Behind an electric motor sit a brake and a fan. They need a cover that guards them and leads the fan's air forward onto the motor's fins. We build 4,000 a year.

Lengths count backward from the rear end of the motor frame, radii from the shaft's axis.

- Fins: four banks, above, below and at both sides, with tips in planes 70 mm from the axis.
- Fixing: four lugs on the diagonals, from 0 to 27 mm, faces at radius 80.5 mm, each with an M5 thread at 19 mm.
- Brake: reaches 69 mm upward, 62 mm sideways and 76 mm on the upper diagonals.
- Release lever: a 9 mm rod that comes out at the top and sweeps from 45 to 63 mm. Its 10.5 mm collar must pass through the cover. Its spanner flats start 73.5 mm above the axis and must stay clear.
- Fan: radius 60 mm, from 94 to 118 mm. It draws air from behind.
- No 12 mm finger may get in from behind or above; air openings 8 mm wide at most.
- Nothing beyond 190 mm.
- Dust and hose water.

The mouth follows what it meets. Four flats, 70.5 mm from the axis inside, line up with the fin tips, so the air runs into the grooves between the fins. Four diagonal flats at 80.5 mm rest on the lugs and have 5.5 mm holes for the screws. This eight-sided form also clears the brake.

Toward the rear the cowl becomes round. It passes the fan with about 10 mm of air and closes in behind the blades, so that less air swirls back to the grille.

It is deep-drawn from 1 mm DC01 sheet, in one piece without seams. At 135 mm deep and 143 mm across the flats it is too deep for one draw and takes three. The mouth's corners have a 12 mm radius, and the form only narrows toward the rear, so the punch comes out. Paint keeps off rust.

The grille has 69 square holes of 7 mm, with 2.5 mm webs. The lever's slot is 11 mm wide: the collar passes, a 12 mm finger doesn't. It is 43 mm long and ends 11 mm before the fan.

The model, in CadQuery:

```python
"""Cowl. Z counts backward from its mouth, which lies 5 mm behind the motor frame's rear end; Y points up.

COWL_X and COWL_SCREW_X count from a point 248 mm ahead of the frame's rear end.
"""

from math import cos, hypot, radians, sin, sqrt
import cadquery as cq

DIAGONALS = (45, 135, 225, 315)
CLEAR = {4: 4.5, 5: 5.5, 6: 6.6, 10: 12}
COWL_X, COWL_T, COWL_FLAT, COWL_DIAGONAL, COWL_L, COWL_SCREW_X = 253, 1, 71.5, 81.5, 135, 267
COWL_BACK = [(90, 82), (70.5, 96), (70.5, 114), (56, 124), (52, COWL_L)]  # radius, height
COWL_SLOT, GRILLE_HOLE, GRILLE_PITCH = (56.5, 43, 11), 7, 9.5
GRILLE = [(i * GRILLE_PITCH, j * GRILLE_PITCH) for i in range(-4, 5) for j in range(-4, 5) if hypot(i, j) < 4.5]


def polar(radius, angle):
    return radius * cos(radians(angle)), radius * sin(radians(angle))


def octagon(half_x, half_y, corner):
    quarter = [(half_x, half_y - corner), (half_x - corner, half_y)]
    half = quarter + [(-x, y) for x, y in quarter[::-1]]
    return half + [(-x, -y) for x, y in half]


def cowl_form(inset):
    """The cowl as a solid, inset from its outside: eight flats that run out into a round, stepped end."""
    flat, diagonal = COWL_FLAT - inset, COWL_DIAGONAL - inset
    # The inner edge starts beyond the axis, so that the inset brings it onto the axis
    points = [(-inset, -10), (COWL_BACK[0][0], -10), *COWL_BACK, (-inset, COWL_L)]
    side = cq.Face.makeFromWires(cq.Wire.makePolygon([cq.Vector(x, 0, z) for x, z in points], close=True))
    for (x, z), radius in zip(COWL_BACK[1:], (4, 12, 4, 5)):
        corner = min(side.Vertices(), key=lambda v: (v.Center() - cq.Vector(x, 0, z)).Length)
        side = side.fillet2D(radius, [corner])
    outline = side.outerWire()
    if inset:
        outline = outline.offset2D(-inset)[0]
    form = cq.Workplane("XZ").newObject([outline]).toPending().revolve(360, (0, 0), (0, 1))
    mouth = (
        cq.Workplane("XY")
        .polyline(octagon(flat, flat, 2 * flat - diagonal * sqrt(2)))
        .close()
        .extrude(COWL_L)
        .edges("|Z")
        .fillet(12 - inset)
    )
    return form.intersect(mouth)


cowl = cowl_form(0).cut(cowl_form(COWL_T))

slot = (
    cq.Workplane("XZ", origin=(0, COWL_FLAT, COWL_SLOT[0]))
    .rect(COWL_SLOT[2], COWL_SLOT[1])
    .extrude(COWL_T)
    .edges("|Y")
    .fillet(2)
)
cowl = cowl.cut(slot)

for a in DIAGONALS:
    place = cq.Plane(
        origin=(*polar(COWL_DIAGONAL + 1, a), COWL_SCREW_X - COWL_X),
        xDir=(0, 0, 1),
        normal=(*polar(-1, a), 0),
    )
    cowl = cowl.cut(cq.Workplane(place).circle(CLEAR[5] / 2).extrude(3))

grille = cq.Sketch().push(GRILLE).rect(GRILLE_HOLE, GRILLE_HOLE).reset().vertices().fillet(1).reset()
cowl = cowl.cut(cq.Workplane("XY", origin=(0, 0, COWL_L)).placeSketch(grille).extrude(-COWL_T))

result = cowl
```
